This outer half of a toy robot's forearm joins the elbow to the wrist, and the same piece, turned over, serves the other arm. From the elbow's axis on the seam, the upper arm is a springy fork whose outer leg has its face 2.2 mm out and a 3.0 mm pin reaching to 3.8; the inner half of the forearm ends 14.5 mm forward and brings 2.0 mm pegs, 2.4 long, at 8.4 and 12 mm, and a hand 3.8 mm thick clips onto an upright 2.4 mm bar at 21 mm. The elbow must hold the arm's weight, at most 2 N mm, in any position a child sets, with 400,000 forearms needed a year.

Friction at the elbow comes from the fork, so no screw is needed. A 5.4 mm ring round the pin hole stands at 2.1 mm from the seam and presses the fork's leg in by 0.1. I estimate 8 N mm of hold against the 2 needed, to be tested. The hole is 3.1 mm, in a round cheek 10.8 across that reaches 5.0 out.

Behind the wrist the body is 8.8 mm high and cored by two pockets, which avoids a thick lump. Two ribbed sockets take the other half's pegs.

Forward of 14.6 mm there is no second half, so this piece crosses the seam and forms the whole clevis. Its jaws stand 4.0 apart, 0.2 more than the hand, and hold the 2.4 mm bar at both ends. That keeps the wrist in one moulding, and its alignment does not depend on the pegs.

It is ABS, parted through the wrist bar with a step under the cheek, so the mould opens straight.

The model, in FreeCAD:

```python
"""Forearm. The outer half, with the clevis for the hand; the origin is on the elbow's axis, at the seam."""

import math
import FreeCAD as App
import Part
from FreeCAD import Vector

DRAFT = 1.0
PLAY = 0.2  # running fits, on the diameter
SOCKET_GRIP, CRUSH = 0.02, 0.2  # a socket's bore is this much under its peg, and the tips of its three ribs this much, on the diameter
LEAD = 0.3  # lead-in of pegs and sockets
PEG_D = 2.0
PEG_LENGTH = 2.4
UPPER_ARM_WIDTH = 4.4
ELBOW_RING_D, ELBOW_GRIPS = 5.4, (0.04, 0.1)  # rings on the inner and the outer cheek press the legs of the upper arm's fork in by this much
ELBOW_PIN_D, ELBOW_R, FOREARM_HALF, FOREARM_HEIGHT = 3.0, 5.4, 5.0, 8.8
ELBOW_LINK_END, FOREARM_PEGS = -14.5, (-8.4, -12)
WRIST_Y, WRIST_BAR_D, WRIST_GAP = -21.0, 2.4, 4.0
X = Vector(1, 0, 0)


def slope(degrees):
    return math.tan(math.radians(degrees))


def inset(rectangle, by):
    """The rectangle (y0, y1, z0, z1) with its edges moved inward, each by its own amount: bottom, front, top, back."""
    y0, y1, z0, z1 = rectangle
    return y0 + by[3], y1 - by[1], z0 + by[0], z1 - by[2]


def outline(points, height=0.0):
    """A face through points (x, y, corner radius), at that height."""
    corners, turns = [Vector(x, y, height) for x, y, _ in points], []
    for k, corner in enumerate(corners):
        a = (corners[k - 1] - corner).normalize()
        b = (corners[(k + 1) % len(corners)] - corner).normalize()
        radius, half = points[k][2], a.getAngle(b) / 2
        reach = radius / math.tan(half)
        middle = corner + (a + b).normalize() * (radius / math.sin(half) - radius)
        turns.append((corner + a * reach, middle, corner + b * reach))
    edges = []
    for k, turn in enumerate(turns):
        if points[k][2]:
            edges.append(Part.Arc(*turn).toShape())
        edges.append(Part.LineSegment(turn[2], turns[(k + 1) % len(turns)][0]).toShape())
    return Part.Face(Part.Wire(edges))


def taper(near, far, start, end):
    """A block along x, from the rectangle near at start to the rectangle far at end."""
    if end < start:
        near, far, start, end = far, near, end, start
    # a wedge tapers along its y, which is turned to x here; its z goes to y, and its x to z
    block = Part.makeWedge(near[2], start, near[0], far[0], far[2],
                           near[3], end, near[1], far[1], far[3])
    block.Placement = App.Placement(Vector(0, 0, 0), App.Rotation(Vector(1, 1, 1), -120))
    return block


def pad(rectangle, start, end, draft=0.0, bevel=0.0):
    """Extrudes a rectangle from start to end, narrowing by the draft; bevel breaks the far edge, all round or edge by edge."""
    bevel = bevel if isinstance(bevel, list) else [bevel] * 4
    deep = max(bevel)
    shoulder = end - math.copysign(deep, end - start)
    narrow = inset(rectangle, [abs(shoulder - start) * slope(draft)] * 4)
    block = taper(rectangle, narrow, start, shoulder)
    if deep:
        block = block.fuse(taper(narrow, inset(narrow, bevel), shoulder, end))
    return block


def hole(at, d, mouth, floor, lead):
    """The tool for a round hole of diameter d along x, with a lead-in at its mouth."""
    y, z = at
    rim = Part.makeCone(d / 2 + lead, d / 2, lead, Vector(mouth, y, z), X)
    return rim.fuse(Part.makeCylinder(d / 2, floor - mouth - lead, Vector(mouth + lead, y, z), X))


def crush_rib(at, radius, degrees, start, end):
    """A sharp rib whose tip is at a radius from a point, with its root toward degrees."""
    tip = Vector(start, radius, 0)
    section = Part.makePolygon([tip, tip + Vector(0, 0.4, -0.23), tip + Vector(0, 0.4, 0.23), tip])
    rib = Part.Face(section).extrude(Vector(end - start, 0, 0))
    return rib.rotated(Vector(0, 0, 0), X, degrees).translated(Vector(0, *at))


def socket(at, d, mouth, floor):
    """The tool for a bore for a peg of diameter d. Its ribs are crushed by the peg, so it still grips at the loose end of the moulding tolerance."""
    bore = hole(at, d - SOCKET_GRIP, mouth, floor, LEAD)
    for degrees in (30, 150, 270):
        bore = bore.cut(crush_rib(at, (d - CRUSH) / 2, degrees, mouth + LEAD, floor))
    return bore


def forearm_half(end, grip):
    """The half toward +x: a round cheek at the elbow, and a cored body that runs forward to end."""
    gap, half = UPPER_ARM_WIDTH / 2 + PLAY / 2, FOREARM_HEIGHT / 2
    ring = UPPER_ARM_WIDTH / 2 - grip
    lead = 0.9
    link = pad((end, -ELBOW_R - 0.4, -half, half), 0, FOREARM_HALF - 0.4, draft=DRAFT, bevel=[0.8, 0.2, 0.8, 1.8])
    link = link.fuse(pad((-ELBOW_R - 3, 0, 0.1 - half, half - 0.1), gap, FOREARM_HALF - 0.5, bevel=0.5))
    cheek = Part.makeCylinder(ELBOW_R, FOREARM_HALF - lead - gap, Vector(gap, 0, 0), X)
    cheek = cheek.fuse(Part.makeCone(ELBOW_R, ELBOW_R - lead, lead, Vector(FOREARM_HALF - lead, 0, 0), X))
    link = link.fuse(cheek)
    link = link.fuse(Part.makeCylinder(ELBOW_RING_D / 2, gap - ring, Vector(ring, 0, 0), X))
    link = link.cut(hole((0, 0), ELBOW_PIN_D + PLAY / 2, ring, FOREARM_HALF - 1, lead=0.2))
    for way in (1, -1):
        z0, z1 = sorted((way * 2, way * (half - 1.1)))
        link = link.cut(pad((ELBOW_LINK_END + 1.2, -ELBOW_R - 1.6, z0, z1), 0, FOREARM_HALF - 2))
    return link


half, root = FOREARM_HEIGHT / 2, ELBOW_LINK_END - 0.1
plan = [(-4.6, root, 0), (-4.6, WRIST_Y + 2, 2), (-1.6, WRIST_Y - 4, 1.6), (3, WRIST_Y - 4, 2.6), (3, root, 0)]

block = (WRIST_Y - 5, root + 1, -half, half)
clevis = pad(block, 0, 6, draft=DRAFT).fuse(pad(block, 0, -6, draft=DRAFT))
clevis = clevis.common(outline(plan, -half).extrude(Vector(0, 0, 2 * half)))
for way in (1, -1):
    clevis = clevis.cut(pad((WRIST_Y - 6, root - 1.2, -WRIST_GAP / 2, WRIST_GAP / 2), 0, way * 6, draft=-DRAFT))

link = forearm_half(root - 0.6, ELBOW_GRIPS[1])
link = link.fuse(clevis)
link = link.fuse(Part.makeCylinder(WRIST_BAR_D / 2, 2 * (half - 1), Vector(0, WRIST_Y, 1 - half)))
for y in FOREARM_PEGS:
    link = link.cut(socket((y, 0), PEG_D, 0, PEG_LENGTH + 0.4))

result = link.removeSplitter()
Part.show(result)
```
